Where eight leads leave a servo motor's metal case, something must seal round each wire, keep it off the hole's edge and help to hold it against an 80 N pull on the bundle. Four wires are 1.6 mm and four 1.3 mm thick, and all run on into a sleeve of 7 mm bore. The seat is 10.4 mm in diameter and 5.7 mm deep under a screwed-down cover; from its floor an 8.4 mm hole leads on into the motor. The place reaches about 115 °C and may see oil mist. The wires are threaded before their contacts are crimped on. 3,000 are needed a year.

Heat and oil mist together rule out common rubbers, so this is FKM, pressed in a shut mould.

One wire of 1.6 mm takes the centre and the other seven a ring of 2.6 mm radius. The bundle is then 6.8 mm across and enters the 7 mm sleeve without a kink. Each wire has its own hole, 0.2 mm tighter than the wire, with at least 0.8 mm of rubber between neighbours.

The body is 10.6 mm in diameter and 6.5 mm long, so it is 0.2 mm tight in its seat and 0.8 mm too long for it. Screwing the cover down squeezes it by 12 %, and since rubber keeps its volume, it closes on the wires. That adds grip just where the pull arrives. A nose of 8.2 × 2 mm lines the start of the hole, so no wire lies on the metal edge. A 0.4 mm chamfer helps the body into its seat.

The part in FreeCAD (millimetres):

```python
"""Lead bush. As moulded, with a tight hole for each wire."""

import FreeCAD as App
import Part
from FreeCAD import Vector
from math import cos, radians, sin

RING_EDGE = 0.4  # chamfer of the body, at the end with the nose
LEAD_HOLE = 8.4
BUSH_SEAT, BUSH_L, BUSH_GRIP, BUSH_SQUEEZE = 10.4, 5.7, 0.2, 0.8  # grip on the wires and in the seat, squeeze along them
BUSH_NOSE_D, BUSH_NOSE_L = LEAD_HOLE - 0.2, 2  # lines the hole
POWER_WIRE = 1.6
THIN_WIRE = 1.3
BUNDLE_R = 2.6
ROUND_THE_CORE = [("brake +", THIN_WIRE), ("U", POWER_WIRE), ("earth", POWER_WIRE), ("brake -", THIN_WIRE), ("W", POWER_WIRE), ("PTC 1", THIN_WIRE), ("PTC 2", THIN_WIRE)]
BUNDLE = {  # each wire's radius and angle in bush and sleeve, and its diameter
    "V": (0, 0, POWER_WIRE), **{name: (BUNDLE_R, 90 + 360 * k / len(ROUND_THE_CORE), d) for k, (name, d) in enumerate(ROUND_THE_CORE)}}


def polar(radius, angle):
    return radius * cos(radians(angle)), radius * sin(radians(angle))


height = BUSH_L + BUSH_SQUEEZE
bush = Part.makeCylinder((BUSH_SEAT + BUSH_GRIP) / 2, height)
bush = bush.makeChamfer(RING_EDGE, [e for e in bush.Edges if abs(e.CenterOfMass.z) < 1e-6])
nose = Part.makeCylinder(BUSH_NOSE_D / 2, BUSH_NOSE_L, Vector(0, 0, -BUSH_NOSE_L))
bush = bush.fuse(nose).removeSplitter()
holes = []
for radius, angle, diameter in BUNDLE.values():
    x, y = polar(radius, angle)
    holes.append(Part.makeCylinder((diameter - BUSH_GRIP) / 2, height + BUSH_NOSE_L + 2, Vector(x, y, -BUSH_NOSE_L - 1)))

result = bush.cut(holes)
Part.show(result)
```
